- Carries drive from one end of a small gearbox to the other, turning freely on the output axle. It takes two reductions of 2 to 1.
- Datum: the gearbox's middle plane, z along the axle.
- Axle: 2 mm steel. Thrust faces at z = −7.1 (7.5 mm across) and z = +5.25 (4 mm across).
- Parallel gear pin at 11.25 mm; all teeth module 0.5, 20°.
- Driven by a 15-tooth acetal pinion, shift +0.15, z = −6.85 to −3.8. A disc of 6.5 mm radius sits on it up to z = −2.8, with face teeth to −1.55.
- Drives a 30-tooth nylon wheel, shift −0.15, z = 3.25 to 5.05.
- 1,600 rpm; 2.6 N on the driving teeth at motor stall.
- Greased. 60,000 a year.

The ratios and the 11.25 mm centres fix a 30-tooth wheel and a 15-tooth pinion, shifted −0.15 and +0.15 to match their mates. I mould both as one acetal piece, which slides well on a steel axle.

The wheel is 2.7 mm thick and ends at z = −4.3, 0.5 mm short of the passing disc. The pinion runs on to z = 5.15. The driven wheel uses only 1.8 mm near its end; the rest spans the gap. A plain waist of 4.4 mm radius joins the two and clears the disc's rim by 0.3 mm.

The bore is 2.15 mm at mid-length and opens by 0.6° toward both ends, so two core pins can draw. A ring 1.4 mm deep in the wheel's lower face evens the wall. It leaves a narrow land around the bore to run on the thrust face. End play is 0.2 mm in total.

The model, in CadQuery:

```python
"""Second gear."""

import math
import cadquery as cq

PIN_DRAFT = 0.6
GEAR_PLAY = 0.15
MODULE, PRESSURE_ANGLE, BACKLASH = 0.5, 20, 0.08
ADDENDUM, SMALL_ADDENDUM, DEDENDUM = 1.15, 0.95, 1.4
SECOND_WHEEL, SECOND_PINION = (30, -0.15, -7, -4.3), (15, 0.15, -2.5, 5.15)
SECOND_RING = (2.4, 5.2, 1.4)
SECOND_WAIST = (SECOND_WHEEL[2] + SECOND_PINION[3]) / 2
AXLE_D = 2


def polar(radius, degrees):
    return radius * math.cos(math.radians(degrees)), radius * math.sin(math.radians(degrees))


def cone(low_radius, high_radius, height, z, way=1):
    return cq.Workplane(
        obj=cq.Solid.makeCone(low_radius, high_radius, height, cq.Vector(0, 0, z), cq.Vector(0, 0, way))
    )


def cored(diameter, narrow, wide):
    """A cored hole along z: it has that diameter at the height narrow, and opens toward the height wide."""
    depth = abs(wide - narrow)
    wide_radius = diameter / 2 + depth * math.tan(math.radians(PIN_DRAFT))
    return cone(diameter / 2, wide_radius, depth, narrow, 1 if wide > narrow else -1)


def half_tooth(teeth, shift, radius):
    """Half of the angle that an involute tooth fills at that radius, in degrees."""
    alpha = math.radians(PRESSURE_ANGLE)
    here = math.acos(min(MODULE * teeth / 2 * math.cos(alpha) / radius, 1))
    thickness = MODULE * (math.pi / 2 + 2 * shift * math.tan(alpha)) - BACKLASH / 2
    return math.degrees(thickness / (MODULE * teeth) + math.tan(alpha) - alpha - math.tan(here) + here)


def tip_radius(gear):
    return MODULE * (gear[0] / 2 + gear[1] + (ADDENDUM if gear[0] > 12 else SMALL_ADDENDUM))


def toothed(gear):
    """A spur gear's section at its lower z, with a tooth on +x."""
    teeth, shift, low, _ = gear
    root, tip, pitch = MODULE * (teeth / 2 + shift - DEDENDUM), tip_radius(gear), 360 / teeth
    blend = root + 0.25 * MODULE
    foot = max(blend, MODULE * teeth / 2 * math.cos(math.radians(PRESSURE_ANGLE)))
    waist = 0.55 * foot + 0.45 * tip
    low_half, mid_half, land = (half_tooth(teeth, shift, r) for r in (foot, waist, tip))
    section = cq.Workplane("XY", origin=(0, 0, low)).moveTo(*polar(blend, -low_half))
    for middle in (k * pitch for k in range(teeth)):
        if foot > blend:
            section = section.lineTo(*polar(foot, middle - low_half))
        section = (
            section.threePointArc(polar(waist, middle - mid_half), polar(tip, middle - land))
            .threePointArc(polar(tip, middle), polar(tip, middle + land))
            .threePointArc(polar(waist, middle + mid_half), polar(foot, middle + low_half))
        )
        if foot > blend:
            section = section.lineTo(*polar(blend, middle + low_half))
        section = section.threePointArc(
            polar(root, middle + pitch / 2), polar(blend, middle + pitch - low_half)
        )
    return section.close()


def face_width(gear):
    return gear[3] - gear[2]


def lead_in(diameter, z, size=0.25):
    """The chamfer at the mouth of a bore that runs up from z."""
    return cone(diameter / 2 + size, diameter / 2, size, z)


def cored_ring(inner, outer, depth, z, way):
    """A ring groove in the face at z; way is 1 if it runs up from there."""
    section = (
        cq.Sketch()
        .polygon([
            (inner, 0), (outer, 0), (outer - 0.2, way * depth), (inner + 0.2, way * depth), (inner, 0),
        ])
        .vertices(">Y" if way > 0 else "<Y")
        .fillet(0.4)
        .reset()
    )
    return cq.Workplane("XZ", origin=(0, 0, z)).placeSketch(section).revolve(360, (0, 0, 0), (0, 1, 0))


wheel = toothed(SECOND_WHEEL).extrude(face_width(SECOND_WHEEL))
pinion = toothed(SECOND_PINION).extrude(face_width(SECOND_PINION))
mouth, hub = lead_in(AXLE_D + GEAR_PLAY, SECOND_WHEEL[2]), tip_radius(SECOND_PINION)
ring = cored_ring(*SECOND_RING, SECOND_WHEEL[2], 1)
gear = (
    wheel
    .union(cone(hub + 0.04, hub + 0.02, SECOND_PINION[2] - SECOND_WHEEL[3], SECOND_WHEEL[3]))
    .union(pinion)
    .cut(ring)
)
for end in (SECOND_WHEEL[2], SECOND_PINION[3]):
    gear = gear.cut(cored(AXLE_D + GEAR_PLAY, SECOND_WAIST, end))

result = gear.cut(mouth)
```
